At its head a demolition machine's main boom carries the next section on a 60 mm pin, in a fork 420 mm wide outside that must leave 280 mm clear inside. Each prong is a box, of 10 mm plate but for an 8 mm inner web, whose outer side plate runs on past the pin, while its top and bottom plates end 75 mm behind the pin's axis, with outer faces 62 mm above and 98 mm below it; this part fills the prong's end and holds the pin. The two share up to 134 kN from a locked cylinder, plus side knocks from the tool, and 80 are needed a year.

Between the side plate and the clear space there is (420 − 280) / 2 − 10 = 60 mm, and the ear fills it as one solid piece. It is flame-cut from 60 mm S355 plate; a hollow prong end would need several small plates and hidden welds.

Its back is a straight face from 62 mm above to 98 mm below the axis, so the top and bottom plates both land on it and can be welded all along. From there it tapers to a 62 mm radius round the pin, which leaves 32 mm of steel about the hole.

Half of 134 kN on 60 mm of ear and 10 mm of side plate is 67,000 / (60 × 70) = 16 MPa. The thickness is there for side loads: a long seat keeps the pin square when the tool is knocked sideways. The 60 mm hole is finished after welding, in line with the other prong's.

CAD program (CadQuery, mm):

```python
"""Fork ear."""

import math
import cadquery as cq

BOOM_2 = 2110
MAIN_PIN = 60
FORK_W = 420
FORK_GAP = 280
PLATE_T = 10
MAIN_BOSS_D = 124
EAR_T = (FORK_W - FORK_GAP) / 2 - PLATE_T
B2_TOP = MAIN_BOSS_D / 2
B2_BOTTOM = -98
B2_EAR = 2035


def polar(radius, angle, about=(0, 0)):
    return about[0] + radius * math.cos(math.radians(angle)), about[1] + radius * math.sin(math.radians(angle))


def heading(a, b):
    return math.degrees(math.atan2(b[1] - a[1], b[0] - a[0]))


top_corner = (B2_EAR - BOOM_2, B2_TOP)
bottom_corner = (B2_EAR - BOOM_2, B2_BOTTOM)

# The sloping edge runs from the bottom corner tangent to the boss
tangent_angle = heading(bottom_corner, (0, 0)) - math.degrees(math.acos(-B2_TOP / math.hypot(*bottom_corner)))

result = (
    cq.Workplane("XY")
    .moveTo(*top_corner)
    .lineTo(*bottom_corner)
    .lineTo(*polar(B2_TOP, tangent_angle))
    .threePointArc(polar(B2_TOP, (tangent_angle + 90) / 2), (0, B2_TOP))
    .close()
    .extrude(EAR_T)
    .faces(">Z")
    .workplane(origin=(0, 0, EAR_T))
    .hole(MAIN_PIN)
)
```
